Needed: a cover that keeps coolant off a servo motor's encoder and carries its socket. Distances run rearward from the joint face, heights from the shaft axis.

- It closes over a ring 64.96 mm across and 4.5 mm high, with a 1.5 mm O-ring. M4 threads lie on a 93 mm circle at 45°.
- The encoder is 48 mm across and ends at 30.8 mm. Its cable loops behind it to 37.5 mm, then rises to the socket.
- The socket faces up, centred at 21 mm. Its gasket seats 56 mm above the axis. Flange 33.5 mm square, four M3 screws 26 mm apart each way, solder cups hanging 5.5 mm below the seat.
- The cover may reach 57 mm back. Bolt heads 13 mm across pass on a 130 mm circle at 45°.
- It comes off for service. IP65, about 94 °C.
- 20,000 a year.

A round cup with a square tower does both jobs in one sealed piece. It is die cast in A380: the core forms the cup's inside, and one slide, drawn upward, forms the tower inside and out. The tower's sides have no draft along the shaft, so the main die halves can't form them.

The cup is 71 mm across and 42 mm long. Its end wall is 2.5 mm, so the inside reaches 39.5 mm and leaves the cable loop 2 mm. The mouth is bored to 65 mm for 5 mm, with a lead-in for the O-ring.

Four ears 3 mm thick take the M4 screws. They reach a radius of 51.5 mm, well inside the bolt heads at 58.5 mm.

The tower is 35 mm square at its top, which gives the socket's flange a rim to seal on. Corner bosses hold blind M3 threads 7 mm deep, so no screw hole leads inside. Outer walls have 1° of draft. The joint face, the bore and the tower's top are machined.

The model, in build123d:

```python
"""Encoder cover.

The origin is on the shaft axis in the joint face; Z points rearward and Y up.
TOWER_AT and COVER_AT count from the motor's mounting face, 98 mm ahead of the joint face.
"""

from math import cos, radians, sin, tan
from build123d import *

FRAME = 110
FLANGE_T = 12
STOCK = 0.5
BLEND = 1.5
DRAFT_OUT, DRAFT_IN = 1.5, 3
PITCH = {3: 0.5, 4: 0.7, 5: 0.8, 6: 1}
CLEARANCE = {3: 3.4, 4: 4.5, 5: 5.5}
SEAT_DEPTH = 7.5
SEAT_LEAD = (0.4, 1)
HOUSING_L = 78
COVER_LAND = 8
COVER_SEAT_D = 65
COVER_SEAT_DEPTH = 5
COVER_PCD = 93
EAR_D = 10
EAR_T = 3
COVER_D, COVER_L, COVER_R = 71, 42, 2
TOWER_AT, TOWER_TOP = 119, 56
BASE_W = 35
BASE_R = 3.5
BASE_WALL = 2.5
BASE_BOSS_D = 7
ROOM_DRAFT = 2.3
SOCKET_PITCH = 26
SOCKET_THREAD = (3, 7, 9)
HOUSING_END = FLANGE_T + HOUSING_L
COVER_AT = HOUSING_END + COVER_LAND


def polar(r, angle):
    return r * cos(radians(angle)), r * sin(radians(angle))


def lean(height, angle=DRAFT_IN):
    return height * tan(radians(angle))


def circle_of(d, count, start=0):
    return [polar(d / 2, start + 360 * k / count) for k in range(count)]


def corners_of(x, y):
    return [(x / 2, y / 2), (-x / 2, y / 2), (-x / 2, -y / 2), (x / 2, -y / 2)]


COVER_SCREWS = circle_of(COVER_PCD, 4, 45)
SOCKET_SCREWS = corners_of(SOCKET_PITCH, SOCKET_PITCH)


def outline(corners, plane=Plane.XY):
    """A sketch through corners (u, v) or (u, v, radius)."""
    with BuildSketch(plane) as sketch:
        with BuildLine():
            Polyline(*[c[:2] for c in corners], close=True)
        make_face()
        for u, v, radius in (c for c in corners if len(c) == 3):
            fillet(sketch.vertices().sort_by_distance((u, v, 0))[0], radius)
    return sketch.sketch


def half_section(*corners):
    """A half section through (radius, z) corners, to be revolved about Z."""
    return outline(corners, Plane.XZ)


def tapped(size, thread, depth):
    """The room of a blind tapped hole that goes down from z = 0."""
    core = (size - PITCH[size]) / 2
    with BuildPart() as hole:
        revolve(half_section((0, 0), (size / 2, 0), (size / 2, -thread), (core, -thread), (core, -depth), (0, -depth - lean(core, 20))), Axis.Z)
    return hole.part


def seat(d, mouth, way, depth=SEAT_DEPTH):
    """The turned contour of a spigot's seat, from its mouth inward along way."""
    return [(d / 2 + SEAT_LEAD[0], mouth), (d / 2, mouth + way * SEAT_LEAD[1]), (d / 2, mouth + way * depth)]


def ear(grow):
    """One of the cover's four ears, along X."""
    root, tip, half = COVER_SEAT_D / 2 + 0.6, (COVER_PCD + EAR_D) / 2 + grow, EAR_D / 2 + grow
    return outline([(root, -half - 2.5), (tip, 0.7 - half, half - 0.4), (tip, half - 0.7, half - 0.4), (root, half + 2.5)])


COVER_BORE = seat(COVER_SEAT_D, 0, 1, COVER_SEAT_DEPTH)
TOWER = Plane((0, TOWER_TOP, TOWER_AT - COVER_AT), x_dir=(0, 0, 1), z_dir=(0, 1, 0))


def socket_room(top, depth):
    """The room under a socket, between four corner bosses; it narrows downward from the plane top."""
    with BuildPart() as room:
        with BuildSketch(top) as mouth:
            Rectangle(BASE_W - 2 * BASE_WALL, BASE_W - 2 * BASE_WALL)
            with GridLocations(SOCKET_PITCH + BASE_BOSS_D, SOCKET_PITCH + BASE_BOSS_D, 2, 2):
                RectangleRounded(2 * BASE_BOSS_D, 2 * BASE_BOSS_D, BASE_BOSS_D / 2, mode=Mode.SUBTRACT)
            fillet([v for v in mouth.vertices() if max(abs(v.X), abs(v.Y)) > BASE_W / 2 - BASE_WALL - 0.01], 1.8)
        extrude(amount=-depth, taper=ROOM_DRAFT)
        fillet(room.faces().sort_by(Axis(top.origin, top.z_dir))[0].edges(), 0.6)
    return room.part


def cover_room():
    r, end = COVER_SEAT_D / 2 - STOCK / 2, COVER_L - BASE_WALL
    with BuildPart() as room:
        revolve(half_section((0, -STOCK), (r, -STOCK), (r - lean(end, DRAFT_OUT), end, BLEND), (0, end)), Axis.Z)
    return room.part


def tower_room():
    return socket_room(TOWER.offset(STOCK), TOWER_TOP - COVER_SEAT_D / 2 + 7)


def cover_casting():
    tower_h = TOWER_TOP - COVER_SEAT_D / 2 + 5
    with BuildPart() as cover:
        revolve(half_section((0, -STOCK), (COVER_D / 2, -STOCK), (COVER_D / 2 - lean(COVER_L, 1), COVER_L, COVER_R), (0, COVER_L)), Axis.Z)
        with BuildSketch(Plane.XY.offset(-STOCK)):  # ears
            with PolarLocations(0, 4, 45):
                add(ear(0))
        extrude(amount=EAR_T + STOCK, taper=DRAFT_IN)
        with BuildSketch(TOWER.offset(STOCK)):
            RectangleRounded(BASE_W, BASE_W, BASE_R)
        extrude(amount=-tower_h, taper=-1)
        fillet([e for e in cover.edges(Select.NEW) if e.center().Y < TOWER_TOP - 1], 0.5)
        add(cover_room(), mode=Mode.SUBTRACT)
        add(tower_room(), mode=Mode.SUBTRACT)
    return cover.part


with BuildPart() as cover:
    add(cover_casting())
    revolve(half_section((0, -1), (FRAME, -1), (FRAME, 0), *COVER_BORE, (0, COVER_SEAT_DEPTH)), Axis.Z, mode=Mode.SUBTRACT)
    split(bisect_by=TOWER, keep=Keep.BOTTOM)
    with Locations(*COVER_SCREWS):
        Hole(CLEARANCE[4] / 2)
    with Locations(*[TOWER.location * Pos(*at) for at in SOCKET_SCREWS]):
        add(tapped(*SOCKET_THREAD), mode=Mode.SUBTRACT)

result = cover.part
```
